A hand-armed catapult throws small rovers off a lunar lander. This part stores the energy and carries the throwing head. Datum: middle of the hinge axis, x along it, y back, z up.

- Torque on the head: about 3 N m released, 12.5 N m with the head laid back 43°. At least 4.5 J over the first 29° of the throw.
- Two drums turn on the axis, 28 mm in diameter from x = ±23 to ±38.3, where 32 mm flanges begin.
- The head grips it in 3.7 mm grooves at x = ±27. Released, they rise at 50° and their centre lines pass 17 mm above the axis.
- The base holds it in 3.7 mm holes at x = ±36.3, rising at 10° and passing 17 mm below the axis.
- A hold-down cord loops over it at x = 4, 96.5 mm out along the grooves, and pulls 450 N. With the head laid back it runs down and toward the hinge, 35° from the vertical.
- Launch at up to 30 g with the head laid back; it weighs 0.5 kg with its rovers.
- Vacuum, −40 to +80 °C. Two a year.

One wire can be both spring and arms: tail, coil, arm, bridge, arm, coil, tail. That leaves no joint between spring and lever, and the bridge gives the cord its loop.

The grooves and holes allow 3.6 mm wire. Each coil has 34 mm mean diameter and 2.39 turns. Two of them give 2·206,000·8.24/255 = 13.3 N m/rad, or about 12.3 with the flex of arms and tails. With 15° of preload that makes 3.2 N m released and 12.5 N m armed. The program draws the spring fitted and released, with that preload already in it. Free, and after presetting, its arms must stand at 65° with the tails at 10°: 2.35 turns of 34.6 mm mean diameter. Coiled as drawn, it would give nothing released and only 9.2 N m armed.

Armed stress is 6,250/4.58·1.09 = 1,490 MPa, so I take oil-tempered SiCr spring steel of 1,860 MPa, stress relieved and preset. It is nickel plated and baked.

The cord adds to that. Its slant thrusts each arm toward the hinge with 450·sin 35°/2 = 129 N, 17 mm off the axis, which is 2.2 N m more at the arm's root. The stress there is 8,450/4.58·1.09 = 2,010 MPa by the same sum, and wire that is not preset so far would take a set at the first arming. Launch can thrust the same way with 0.5·30·9.81/2 = 74 N more on each arm, another 1.3 N m, which makes 9.7 N m. The cord also loops right of the middle, so the right arm takes more than its half. The coiler must therefore preset each coil with 11 N m, in the direction of arming.

Arming closes the coil. The 30.4 mm bore shrinks to 28.8 mm and still clears the drum. The coils are wound at 3.9 mm pitch, so neighbouring turns stand 0.3 mm apart. The bridge corners have an 8 mm radius.

CAD program (CadQuery, mm):

```python
"""Throwing spring, drawn fitted and released, already wound up by 15 degrees. Free, its arms stand at 65 degrees."""

import math
import cadquery as cq

SIDES = (1, -1)  # right, left
WIRE_D = 3.6
COIL_R = 17
COIL_PITCH = 3.9
ARM_X, ARM_L, ARM_ANGLE, TAIL_ANGLE, TAIL_L = 27, 96.5, 50, 10, 25.5
BRIDGE_R = 8
COIL_ANGLE = 2 * 360 + 180 + TAIL_ANGLE - ARM_ANGLE
TAIL_X = ARM_X + COIL_PITCH * COIL_ANGLE / 360


def polar(r, angle):
    return r * math.cos(math.radians(angle)), r * math.sin(math.radians(angle))


def coil(d, radius, pitch, angle, lefthand=False):
    """Turns of wire about Z that start on +X, with their ends cut in planes through the axis."""
    halves = [180] * int(angle // 180) + [angle % 180] * bool(angle % 180)
    turns = []
    for k, a in enumerate(halves):
        helix = cq.Workplane(obj=cq.Wire.makeHelix(pitch, pitch * a / 360, radius, lefthand=lefthand))
        turn = cq.Workplane("XZ", origin=(radius, 0, 0)).circle(d / 2).sweep(helix, isFrenet=True)
        turns.append(turn.val().moved(cq.Location((0, 0, pitch * k / 2), (0, 0, 1), 180 * k)))
    return turns


def one_wire(lengths):
    """Lengths of wire that meet end to end, as one solid."""
    faces = [f for length in lengths for f in length.Faces()]
    ends = [f for f in faces if f.geomType() == "PLANE"]
    inner = [f for f in ends if sum((f.Center() - g.Center()).Length < 0.01 for g in ends) > 1]
    return cq.Solid.makeSolid(cq.Shell.makeShell([f for f in faces if f not in inner])).fix()


root, tail_root = polar(COIL_R, ARM_ANGLE + 90), polar(COIL_R, TAIL_ANGLE - 90)

bridge_path = (
    cq.Workplane(cq.Plane((0, *root), (1, 0, 0), (0, *root)))
    .moveTo(ARM_X, 0)
    .lineTo(ARM_X, ARM_L - BRIDGE_R)
    .tangentArcPoint((-BRIDGE_R, BRIDGE_R))
    .lineTo(-ARM_X + BRIDGE_R, ARM_L)
    .tangentArcPoint((-BRIDGE_R, -BRIDGE_R))
    .lineTo(-ARM_X, 0)
    .wire()
)
bridge = (
    cq.Workplane(cq.Plane((ARM_X, *root), (0, *root), (0, *polar(1, ARM_ANGLE))))
    .circle(WIRE_D / 2)
    .sweep(bridge_path)
)

lengths = [bridge.val()]
for side in SIDES:
    seat = cq.Location(cq.Plane((side * ARM_X, 0, 0), (0, *root), (side, 0, 0)))
    lengths += [turn.moved(seat) for turn in coil(WIRE_D, COIL_R, COIL_PITCH, COIL_ANGLE, lefthand=side < 0)]
    tail = (
        cq.Workplane(cq.Plane((side * TAIL_X, *tail_root), (0, *tail_root), (0, *polar(1, TAIL_ANGLE))))
        .circle(WIRE_D / 2)
        .extrude(TAIL_L)
    )
    lengths.append(tail.val())

result = cq.Workplane(obj=one_wire(lengths))
```
